An excavator boom is a welded box that opens into a fork near its tip, and a cross plate has to keep the box square there. The box's side plates are 176 mm apart inside. At the plate's middle plane the flanges are 160 mm apart; towards the tip the upper one falls at 16.4 degrees and the lower one at 10.3 degrees. The lower flange ends 20 mm further on. When the machine slews with its arm hanging down, the boom is twisted by up to 5.4 kN m. The boom works under water to 20 m, must fill and empty by itself, and two are built a year.

Twist runs round the closed box as a shear flow of 5.4 kN m / (2 × 186 × 168 mm) = 86 N/mm, and this plate has to pass it into the sides before the lower flange stops. In 8 mm S355, even across the hole, that is 86 × 176 / (136 × 8) = 14 MPa, so the plate can match the flanges' thickness and needs no more.

It is laser-cut, 176 × 158.2, with plain square edges. Because the flanges slope, each edge touches on one side of the plate and leaves a narrow groove on the other, which takes the weld; bevelling would add work for nothing. A 40 mm hole in the middle lets water and air through, so the box never holds pressure. But the hole alone wouldn't let the box fill and empty fully: it starts 59 mm above the lower flange, so with the boom level about 1.7 L of water would stay behind the plate, and with the boom raised some air would stay under the upper flange. So all four corners are cut off at 45 degrees, 25 mm along each edge; the shorter edges then carry 86 × 158 / (108 × 8) = 16 MPa, which is still little. The boom's other four baffles, with only a hole in the middle, hold back water and air too; the same 25 mm corners are asked of their designer, as the boom doesn't empty fully without them.

The model, in CadQuery:

```python
"""Tip baffle. It lies flat: x runs across the boom, y up from the line through the boom's end pins, and z from the plate's foot side towards the tip."""

from math import atan2, cos, degrees, radians, sin
import cadquery as cq

WIDE_W = 172
SHIM_T = 1.5
END_PLAY = 0.5
BOOM_TOP = [(-85, 54), (1200, 520), (2780, 55)]
BOOM_BOTTOM = [(-85, -105), (1200, 195), (2780, -93)]
FLANGE_T = 8
FLANGE_INSET = 10
CORNER_CUT = 25  # along each edge, at 45 degrees
BOOM_BAFFLES = {"Foot": 90, "Knee": 1010, "Belly": 1400, "Lug": 1650, "Tip": 2340}  # middle plane of each, along the boom from its foot pin


def polar(r, angle, centre=(0, 0)):
    return centre[0] + r * cos(radians(angle)), centre[1] + r * sin(radians(angle))


def heading(a, b):
    return degrees(atan2(b[1] - a[1], b[0] - a[0]))


def beside(line, by):
    """The polyline moved to its left."""
    ways = [heading(a, b) for a, b in zip(line, line[1:])]
    pairs = [(a, (b - a + 180) % 360 - 180) for a, b in zip(ways[:1] + ways, ways + ways[-1:])]
    return [polar(by / cos(radians(turn / 2)), a + turn / 2 + 90, p) for p, (a, turn) in zip(line, pairs)]


def height_at(line, u):
    a, b = next((pair for pair in zip(line, line[1:]) if u <= pair[1][0]), line[-2:])
    return a[1] + (b[1] - a[1]) * (u - a[0]) / (b[0] - a[0])


def fork_gap(width):
    return width + 2 * (SHIM_T + END_PLAY)


BOOM_INSIDE = fork_gap(WIDE_W)
BOOM_TOP_MIDDLE, BOOM_BOTTOM_MIDDLE = beside(BOOM_TOP, -FLANGE_INSET - FLANGE_T / 2), beside(BOOM_BOTTOM, FLANGE_INSET + FLANGE_T / 2)


def baffle_span(name):
    """Its square edges touch the sloping flanges on one side, and leave a groove for the weld on the other."""
    faces = [BOOM_BAFFLES[name] + k * FLANGE_T / 2 for k in (-1, 1)]
    low = max(height_at(beside(BOOM_BOTTOM_MIDDLE, FLANGE_T / 2), u) for u in faces)
    high = min(height_at(beside(BOOM_TOP_MIDDLE, -FLANGE_T / 2), u) for u in faces)
    return round(low + 0.1, 1), round(high - 0.1, 1)


def baffle(width, low, high):
    """With a hole in the middle, through which water and air pass, and cut corners, which let the last of them past the flanges."""
    return (
        cq.Workplane("XY")
        .box(width, high - low, FLANGE_T, centered=(True, True, False))
        .edges("|Z")
        .chamfer(CORNER_CUT)
        .faces(">Z")
        .workplane()
        .hole(40)
        .translate((0, (low + high) / 2, 0))
    )


result = baffle(BOOM_INSIDE, *baffle_span("Tip"))
```
